Ions leave a gas cell and must cross a chamber wall to reach a mass filter. This electrode carries them across at its own bias, up to 200 V, and limits the gas that leaks between the two vacuum stages.

Measure along the beam from the middle of the insulating disc that holds the lens. The disc runs from −2 to +2 mm and has an 8 mm hole; nothing else supports the lens. The earthed wall lies from −10 to −2 mm, with a 20 mm bore. The cell's last electrode ends at −15 mm and the filter's rods begin at +5 mm; keep at least 2 mm from both. A thin wire is joined to the lens's outside near the cell. There is no load but its own weight. Make 400 a year.

The beam should see one clean metal surface all the way through the wall, so the lens is a single stainless steel tube turned from bar.

Its body is 14 mm across, which leaves 3 mm all round to the earthed wall. It runs from −12 to −2 mm, so it sticks out 2 mm toward the cell, where the wire can reach its rim, and still stays 3 mm from the cell's electrode.

The step down to the neck seats against the disc and sets the depth. The neck is 8.08 mm for a press fit in the 8 mm hole. It ends at 2.5 mm, 2.5 mm short of the rods, with a 0.3 mm chamfer to start it.

The 4 mm bore runs the full 14.5 mm. A long, narrow passage leaks less gas than a plain hole of the same width.

The model, in CadQuery:

```python
"""Entrance lens. It reaches through the last wall, and carries the beam from the cell to the rods at its own bias."""

import cadquery as cq

ENTRANCE_D, ENTRANCE_NECK, ENTRANCE_BORE = 14, 8, 4  # the quadrupole's entrance lens

r, neck, bore = ENTRANCE_D / 2, ENTRANCE_NECK / 2 + 0.04, ENTRANCE_BORE / 2

result = (
    cq.Workplane("XZ")
    .polyline([(bore, -12), (r, -12), (r, -2), (neck, -2), (neck, 2.2), (neck - 0.3, 2.5), (bore, 2.5)])
    .close()
    .revolve(360, (0, 0, 0), (0, 1, 0))
)
```
